A mobile robot's front cover stands on the chassis and has to be held at its top to a flat frame ring. Two of these pieces do that, one on each side.

Datum: the robot's vertical axis, and the ring's upper face as height 0.

- Cover: ASA, 3 mm thick, with an upright inner face of radius 240 mm. No screw may show outside.
- Ring: outer radius 238 mm, 5 mm thick, with an M5 through thread at radius 208 mm for each piece.
- The screw is driven from above and must come out again for repairs; the piece stays with the cover.
- Free height above the ring: 30 mm. Nothing stands between radius 170 mm and the cover.
- Load: a 100 N pull on the cover, so 50 N on each piece, outward.
- Indoors, wiped with disinfectant.
- 600 pieces a year.

The piece has to become part of an ASA cover without a visible screw, so it is ASA too and is joined with solvent cement. Its outer end is an arc of radius 239.95 mm, which leaves 0.05 mm for the cement against the cover's 240.

It is routed from 10 mm sheet, 30 mm wide. The bonded face is then about 30 × 10 = 300 mm², and 50 N loads it with 0.17 MPa. Sheet thickness sets the height, so both large faces stay as bought and the lower one lies flat on the ring.

A plain 5.5 mm hole at radius 208 takes the M5 screw. The block ends at radius 198, which leaves 7 mm of plastic behind the hole and carries a 10 mm washer fully. An M5x16 screw passes the 1 mm washer and 10 mm of block, and fills the ring's 5 mm of thread. The shape is symmetrical, so one piece serves both sides.

The part in CadQuery (millimetres):

```python
"""Shell block. Hangs the front shell on the top ring. Heights count from the floor, so the ring's upper face lies at z = 926"""

import cadquery as cq

WALL = 3
BODY_R = 243
PLATE = 5
RING_Z = 921
RING_TOP = RING_Z + PLATE
BLOCK_SCREW_R = 208
BLOCK_W = 30
BLOCK_T = 10
CLEAR = {3: 3.4, 4: 4.5, 5: 5.5, 6: 6.6, 8: 9}


def bonded_block(r0, r1, z0, z1):
    """A block whose outer face follows a cover."""
    blank = cq.Workplane("XY", origin=(0, -r0 - 80, z0)).box(
        BLOCK_W, 80, z1 - z0, centered=(True, False, False)
    )
    return cq.Workplane("XY", origin=(0, 0, z0)).circle(r1).extrude(z1 - z0).intersect(blank)


block = (
    bonded_block(BLOCK_SCREW_R - 10, BODY_R - WALL - 0.05, RING_TOP, RING_TOP + BLOCK_T)
    .faces(">Z")
    .workplane(origin=(0, -BLOCK_SCREW_R, RING_TOP + BLOCK_T))
    .hole(CLEAR[5])
)

result = block
```
